This is the front half of a robot's forearm. It carries the bending wrist and that axis's drive. Zero is the wrist axis; x runs back, y across.

- Forearm tube: flange 132 × 144 at x 390, spigot 109.9 × 4, eight M6 screws on 144, paired 9 degrees either side of the diagonals.
- Wrist gear: seat y −60, pilot 90, flange 110, twelve M4 on 100.
- Bearing sleeve: seat y 60, pilot 81.8, six M4 on 94.
- The wrist between them is 96 wide and sweeps back to x 88.
- Motor: 60 square, 118 long, lying across at x 230; its plate sits at y −60 on M5 threads 36 × 86. The belt runs at y −87.5.
- Five leads arrive through the tube; two coil outside the sleeve.
- Lids on both sides: hollow, 142 wide, round-ended, eight M4 each.

The wrist gear peaks at 157 N m. Grinding dust; weight here costs shoulder torque. 300 a year.

Weight counts and the inside is mostly room, so I cast it in A356 in sand, with cores for the gap and the motor room, and treat it to T6.

The gap is 100 mm wide, 2 mm clear on each side of the wrist, and runs back to x 105, which leaves 17 mm at full bend. The cheeks are 10 mm thick. Their M4 threads go right through, and at 157 N m each of the twelve gear screws carries 157 / (12 × 0.05) = 262 N.

Outside the cheeks I mill round-ended pockets, 120 mm wide and 24 deep. One takes the gear's flange, the other the sleeve's. The belt and the coiled leads run above these and reach into the hollow lids. The pockets' rims, at y ±84, seat the lids.

Behind the gap, a window of 76 × 66 lets the motor in under its plate. The tail is cored out to 90 × 120 and ends in a 24 mm flange for the tube's screws, with an 86 mm bore for the leads.

CAD program (FreeCAD, mm):

```python
"""Wrist fork."""

import math
import FreeCAD as App
import Part
from FreeCAD import Vector

FOREARM = 935
DRAFT = 1
EDGE = 0.5
TIGHT = 0.02
PITCH = {3: 0.5, 4: 0.7, 5: 0.8, 6: 1, 8: 1.25, 10: 1.5, 12: 1.75, 20: 2.5}
TAP_DRILL = {3: 2.5, 4: 3.3, 5: 4.2, 6: 5, 8: 6.8, 10: 8.5, 12: 10.2, 20: 17.5}
DOWEL_D = 6
DOWEL_L = 16
SMALL_ZERO_PIN = 4


def polar(radius, angle, centre=(0, 0)):
    return centre[0] + radius * math.cos(math.radians(angle)), centre[1] + radius * math.sin(math.radians(angle))


def circle(pcd, count, centre=(0, 0), start=0.5):
    """A bolt circle that starts half a pitch off its first axis."""
    return [polar(pcd / 2, (k + start) * 360 / count, centre) for k in range(count)]


def pairs(pcd, spread, first=0):
    """Four pairs of holes on a circle, each pair spread about its quarter's line."""
    return [polar(pcd / 2, first + 90 * k + side * spread) for k in range(4) for side in (-1, 1)]


def corners(a, b, centre=(0, 0)):
    return [(centre[0] + i * a / 2, centre[1] + j * b / 2) for i, j in ((1, 1), (-1, 1), (-1, -1), (1, -1))]


def shifted(points, centre):
    return [(a + centre[0], b + centre[1]) for a, b in points]


BARREL_X = (-148, 112)
NIP = 0.15
J4_BEARING_X = BARREL_X[0] - NIP
SLOTS = corners(36, 86)
TUBE_X = (-545, J4_BEARING_X)
NOSE_BOLTS = pairs(144, 9, 45)
NOSE_DOWEL = [(0, 64)]
TAIL = (132, 144)
TAIL_ROUND = 26
SPIGOT_D = 110
SPIGOT_L = 4
FORK_R, FORK_Y, FORK_L, FORK_END, FORK_GAP, FORK_THROAT = 74, 84, 300, FOREARM + TUBE_X[0], 100, 105
FORK_POCKET_R, FORK_FLOOR, FORK_WALL, FORK_EARTH = 60, 60, 10, (338, 0)
TAIL_BORE, GROMMET_D, GROMMET_T, J5_ZERO_R = 86, 92, 14, 56  # a grommet in the tail grips the leads that twist with J4
TAIL_ROOM, TAIL_FLANGE_T = (90, 120), 24  # the tail is cored out square, up to the flange that takes the tube's screws
COVER_BOLT_R = 66.5
COVER_BOLTS = [(x, side * COVER_BOLT_R) for side in (-1, 1) for x in (-115, 0, 115)] + [(side * (FORK_L / 2 + COVER_BOLT_R), 0) for side in (-1, 1)]
J5_PILOT = 90
J5_CASE_BOLTS = circle(100, 12)
J5_SLEEVE_BOLTS = circle(94, 6)
J5_CENTRES = 230
J5_WINDOW = (76, 66)
J5_SLEEVE_PILOT = 82
LEAD_CLAMP_AT = (94, -37)
WAYS = {"+X": Vector(1, 0, 0), "-X": Vector(-1, 0, 0), "+Y": Vector(0, 1, 0), "-Y": Vector(0, -1, 0), "+Z": Vector(0, 0, 1), "-Z": Vector(0, 0, -1)}


def point(way, level, at=(0, 0)):
    """level is the coordinate along way's axis; at gives the other two in the order x, y, z."""
    a, b = at
    return {"X": Vector(level, a, b), "Y": Vector(a, level, b), "Z": Vector(a, b, level)}[way[1]]


def outline(points):
    return Part.Face(Part.makePolygon(points + points[:1]))


def block(x, y, z, way, radius):
    """A box between the limits x, y and z, with its edges along way rounded."""
    box = Part.makeBox(x[1] - x[0], y[1] - y[0], z[1] - z[0], Vector(x[0], y[0], z[0]))
    along = [e for e in box.Edges if (e.Vertexes[1].Point - e.Vertexes[0].Point).cross(WAYS[way]).Length < 1e-6]
    return box.makeFillet(radius, along)


def stadium(radius, length, y, depth):
    """A slot about the centres x = 0 and x = length, from y on by depth."""
    a, b = Vector(0, y, radius), Vector(length, y, radius)
    c, d = Vector(length, y, -radius), Vector(0, y, -radius)
    wire = Part.Wire([
        Part.LineSegment(a, b).toShape(),
        Part.Arc(b, Vector(length + radius, y, 0), c).toShape(),
        Part.LineSegment(c, d).toShape(),
        Part.Arc(d, Vector(-radius, y, 0), a).toShape(),
    ])
    return Part.Face(wire).extrude(Vector(0, depth, 0))


def drawn(half, reach):
    """The top line of a section parted at y = 0, drawn with draft to y = -reach and y = reach."""
    end = half - reach * math.tan(math.radians(DRAFT))
    return [Vector(0, -reach, end), Vector(0, 0, half), Vector(0, reach, end)]


def drawn_bar(half, reach, length):
    top = drawn(half, reach)
    return outline(top + [Vector(0, p.y, -p.z) for p in reversed(top)]).extrude(Vector(length, 0, 0))


def blend(part, radius, *places):
    """Fillets the edge that lies nearest to each place."""
    def distance(edge, place):
        return (edge.valueAt((edge.FirstParameter + edge.LastParameter) / 2) - Vector(*place)).Length

    return part.makeFillet(radius, [min(part.Edges, key=lambda edge: distance(edge, place)) for place in places])


def sink_holes(way, level, at, d, depth):
    return [Part.makeCylinder(d / 2, depth, point(way, level, place), WAYS[way] * -1) for place in at]


def tapped(way, level, at, m, depth, through=False):
    holes = sink_holes(way, level, at, m, depth)
    if not through:
        holes += sink_holes(way, level, at, TAP_DRILL[m], depth + 2.5 * PITCH[m])
    return holes


def reamed(way, level, at, depth, d=DOWEL_D, through=False, tight=False):
    d -= TIGHT * tight
    holes = sink_holes(way, level, at, d, depth)
    if not through:
        holes += sink_holes(way, level, at, round(d - 0.2, 1), depth + 1)
    return holes


def bore(way, level, floor, d, lead=EDGE):
    """A machined round seat, from the face at level down to floor."""
    depth = abs(level - floor)
    profile = [(0, 0), (d / 2 + lead, 0), (d / 2, -lead), (d / 2, -depth), (0, -depth)]
    seat = outline([Vector(r, 0, z) for r, z in profile]).revolve(Vector(0, 0, 0), Vector(0, 0, 1), 360)
    seat.Placement = App.Placement(point(way, level), App.Rotation(Vector(0, 0, 1), WAYS[way]))
    return seat


FORK_MIDDLE, J5_MOTOR_AT, GROMMET_X = (FORK_L / 2, 0), (J5_CENTRES, 0), FORK_END - SPIGOT_L - 1 - GROMMET_T
FORK_BORES = {
    "J5 case seat": bore("-Y", -FORK_FLOOR, -FORK_GAP / 2, J5_PILOT),
    "sleeve seat": bore("+Y", FORK_FLOOR, FORK_GAP / 2, J5_SLEEVE_PILOT),
    "tube seat": bore("+X", FORK_END, GROMMET_X + GROMMET_T, SPIGOT_D),
    "grommet seat": bore("+X", GROMMET_X + GROMMET_T, GROMMET_X, GROMMET_D, lead=1),
}
FORK_HOLES = {
    "J5 case screws": tapped("-Y", -FORK_FLOOR, J5_CASE_BOLTS, 4, FORK_FLOOR - FORK_GAP / 2, True),
    "motor plate screws": tapped("-Y", -FORK_FLOOR, shifted(SLOTS, J5_MOTOR_AT), 5, 12, True),
    "near cover screws": tapped("-Y", -FORK_Y, shifted(COVER_BOLTS, FORK_MIDDLE), 4, 9.5),
    "sleeve screws": tapped("+Y", FORK_FLOOR, J5_SLEEVE_BOLTS, 4, FORK_FLOOR - FORK_GAP / 2, True),
    "earth screw": tapped("+Y", FORK_FLOOR, [FORK_EARTH], 6, FORK_FLOOR - TAIL_BORE / 2 + 1, True),
    "lead clamp screw": tapped("+Y", FORK_FLOOR, [LEAD_CLAMP_AT], 4, FORK_FLOOR - FORK_GAP / 2, True),
    "zero hole": reamed("+Y", FORK_FLOOR, [(J5_ZERO_R, 0)], FORK_FLOOR - FORK_GAP / 2, SMALL_ZERO_PIN, True),
    "far cover screws": tapped("+Y", FORK_Y, shifted(COVER_BOLTS, FORK_MIDDLE), 4, 9.5),
    "tube screws": tapped("+X", FORK_END, NOSE_BOLTS, 6, 15),
    "tube dowel": reamed("+X", FORK_END, NOSE_DOWEL, DOWEL_L / 2, tight=True),
}


def fork_body():
    tail = block((FORK_L - 10, FORK_END), (-TAIL[0] / 2, TAIL[0] / 2), (-TAIL[1] / 2, TAIL[1] / 2), "+X", TAIL_ROUND)
    tail = tail.common(drawn_bar(TAIL[1] / 2, TAIL[0], 2 * FORK_END))
    half = outline([Vector(0, -FORK_Y, 0)] + drawn(FORK_R, FORK_Y) + [Vector(0, FORK_Y, 0)])
    nose = half.revolve(Vector(0, 0, 0), Vector(0, 1, 0), 180)
    part = drawn_bar(FORK_R, FORK_Y, FORK_L).multiFuse([
        nose.rotated(Vector(0, 0, 0), Vector(0, 1, 0), 180),
        nose.translated(Vector(FORK_L, 0, 0)),
    ]).removeSplitter()
    part = part.fuse(tail).removeSplitter()
    return blend(part, 6, *[(FORK_L + FORK_R, side * TAIL[0] / 2, 0) for side in (-1, 1)])


def fork_room():
    start, end = FORK_THROAT + FORK_WALL, FORK_L + 25
    gap = block((-3 * FORK_THROAT, FORK_THROAT), (-FORK_GAP / 2, FORK_GAP / 2), (-FORK_R - 10, FORK_R + 10), "+Z", 8)
    flange_x = FORK_END - TAIL_FLANGE_T
    box = block((FORK_L, flange_x), (-TAIL_ROOM[0] / 2, TAIL_ROOM[0] / 2), (-TAIL_ROOM[1] / 2, TAIL_ROOM[1] / 2), "+X", 12)
    box = box.makeFillet(5, [e for e in box.Edges if e.CenterOfMass.x > flange_x - 0.01])
    box = box.multiFuse([
        block((start, end), (12 - FORK_FLOOR, FORK_FLOOR - 10), (FORK_WALL - FORK_R, FORK_R - FORK_WALL), "+Y", 12),
        block((start + 8, end - 8), (FORK_FLOOR - 12, FORK_FLOOR), (-48, 48), "+Y", 16),
        block(
            (J5_CENTRES - J5_WINDOW[0] / 2, J5_CENTRES + J5_WINDOW[0] / 2),
            (-FORK_FLOOR, 13 - FORK_FLOOR),
            (-J5_WINDOW[1] / 2, J5_WINDOW[1] / 2),
            "+Y",
            4,
        ),
        Part.makeCylinder(TAIL_BORE / 2, FORK_END - end + 10, Vector(end - 10, 0, 0), Vector(1, 0, 0)),
    ]).removeSplitter()
    return gap, box


part = fork_body()
for room in fork_room():
    part = part.cut(room)
for side in (-1, 1):
    part = part.cut(stadium(FORK_POCKET_R, FORK_L, side * FORK_FLOOR, side * (FORK_Y - FORK_FLOOR)))
for seat in FORK_BORES.values():
    part = part.cut(seat)
for holes in FORK_HOLES.values():
    part = part.cut(holes)

result = part.removeSplitter()
Part.show(result)
```
